- Links a balance's pan seat to its weighing cell, and receives the built-in calibration weights.
- Datum: pan axis x = y = 0; the cell's receiver face is z = 0.
- Receiver: 30 mm wide, y = -38 to -16, with 4 mm shoulder screws at x = ±8, y = -27. They set place and angle.
- Pan seat: a 10 mm post on the axis. Its 30 mm flange bears up against the carrier at z = 0. Two 3 mm pins at x = ±11.5 stop it turning and stay in the carrier.
- Spring round the post, 10.8 mm inside, pressing on the carrier's top with up to 6.4 N.
- Two 50 g weights lie along x at y = -49 and -68. Their 6 mm journals start at x = ±16.8; lifter arms hold them from ±23.6. Parked at z = -13, they must come to rest at -15.5, always in the same place.
- Its own mass is dead load on the cell.
- Volume: 3,000 a year.

Dead load counts, so this is a single piece of 2 mm aluminium, laser-cut and bent twice. Grade 5052 takes the 2 mm inside radius. The close holes are milled after bending, so the bends don't shift them.

The top plate lies on the receiver and reaches back over the pan seat. Its sides are still 23 mm deep where the receiver ends, which stiffens the 16 mm overhang to the pan's axis. They stand 34 mm apart inside, 2 mm clear of the receiver on each side.

Forward, the sides run on as arms with 90 degree vees. A journal settles in a vee at one place each time. The arms' outer faces are at 19 mm, 4.6 mm inside the lifter.

One shoulder screw has a 4.02 mm hole. The other has a slot 1 mm longer, which takes up small errors in their spacing. The 10.6 mm centre hole clears the post, yet the spring still bears all round. Holes of 2.98 mm grip the two pins.

The part in FreeCAD (millimetres):

```python
"""Pan carrier. The pan's axis is x = y = 0, but the receiver's face is at z = 68 here, not at z = 0."""

import FreeCAD as App
import Part
from FreeCAD import Vector
from math import sqrt

SIDES = (-1, 1)


def pairs(x, *ys):
    return [(s * x, y) for y in ys for s in SIDES]


TOP = 76
DOWEL, FITTED, FIT = 3, 4, 0.02  # dowels and shoulder screws, in holes reamed so much under or over
FIT_SLOT = 1  # of the two shoulder screws' holes, one is a slot so much longer than wide
SEAT_D = 10
FLANGE_D = 30
SEAT_PINS = pairs(11.5, 0)
CELL_Z = 10
CELL_FRONT = -38
RECEIVER_H = 58
CARRIER_SCREWS = pairs(8, -27)
CARRIER_Z, CARRIER_T, CARRIER_X = CELL_Z + RECEIVER_H, 2, 17
WEIGHT_YS = (-49, -68)
WEIGHT_Z = 55
WEIGHT_DROP = 2.5
JOURNAL = 6


def posts(points, d, z0, z1):
    """Upright cylinders, d across, from z0 to z1."""
    return [Part.makeCylinder(d / 2, z1 - z0, Vector(x, y, z0)) for x, y in points]


def hole_and_slot(points, d, z0, z1):
    """For two pins in a row: the hole sets the place, and the slot only the angle."""
    x, y = points[1]
    r, half = d / 2, FIT_SLOT / 2
    a, b = Vector(x - half, y - r, z0), Vector(x + half, y - r, z0)
    c, e = Vector(x + half, y + r, z0), Vector(x - half, y + r, z0)
    slot = Part.Wire([
        Part.LineSegment(a, b).toShape(),
        Part.Arc(b, Vector(x + half + r, y, z0), c).toShape(),
        Part.LineSegment(c, e).toShape(),
        Part.Arc(e, Vector(x - half - r, y, z0), a).toShape(),
    ])
    return posts(points[:1], d, z0, z1) + [Part.Face(slot).extrude(Vector(0, 0, z1 - z0))]


def across(points, half=150):
    """A side view (y, z), drawn out to both sides."""
    corners = [Vector(-half, y, z) for y, z in points]
    return Part.Face(Part.makePolygon(corners + corners[:1])).extrude(Vector(2 * half, 0, 0))


def rounded_block(x, z0, z1, y0, y1, r):
    """A block from -x to x, with its two long top edges rounded."""
    block = Part.makeBox(2 * x, y1 - y0, z1 - z0, Vector(-x, y0, z0))
    edges = [e for e in block.Edges
             if abs(e.CenterOfMass.z - z1) < 1e-6 and abs(abs(e.CenterOfMass.x) - x) < 1e-6]
    return block.makeFillet(r, edges)


def folded(x, z0, z1, t, y0, y1):
    """Sheet t thick along a middle line up at -x, over at z1 and down at x, bent to an inside radius of t."""
    outside = rounded_block(x + t / 2, z0, z1 + t / 2, y0, y1, 2 * t)
    inside = rounded_block(x - t / 2, z0, z1 - t / 2, y0, y1, t)
    return outside.cut(inside)


def carrier_blank():
    """Sits on the receiver; its arms take the calibration weights in vees"""
    x, edge = CARRIER_X + CARRIER_T / 2, WEIGHT_Z - JOURNAL / 2 - 1
    apex = WEIGHT_Z - WEIGHT_DROP - JOURNAL / sqrt(2)
    vees = [p for y in sorted(WEIGHT_YS) for p in ((y - edge + apex, edge), (y, apex), (y + edge - apex, edge))]
    sheet = folded(x, 40, CARRIER_Z + CARRIER_T / 2, CARRIER_T, -80, FLANGE_D)
    side = across([(FLANGE_D / 2 + 1, TOP), (FLANGE_D / 2 + 1, 58), (-30, 42), (-76, 42), (-76, edge),
                   *vees, (CELL_FRONT, edge), (CELL_FRONT, TOP)])
    return sheet.common(side).cut(posts([(0, 0)], SEAT_D + 0.6, CARRIER_Z, TOP))


carrier = carrier_blank()
carrier = carrier.cut(hole_and_slot(CARRIER_SCREWS, FITTED + FIT, CARRIER_Z, TOP))
carrier = carrier.cut(posts(SEAT_PINS, DOWEL - FIT, CARRIER_Z, TOP))

result = carrier.removeSplitter()
Part.show(result)
```
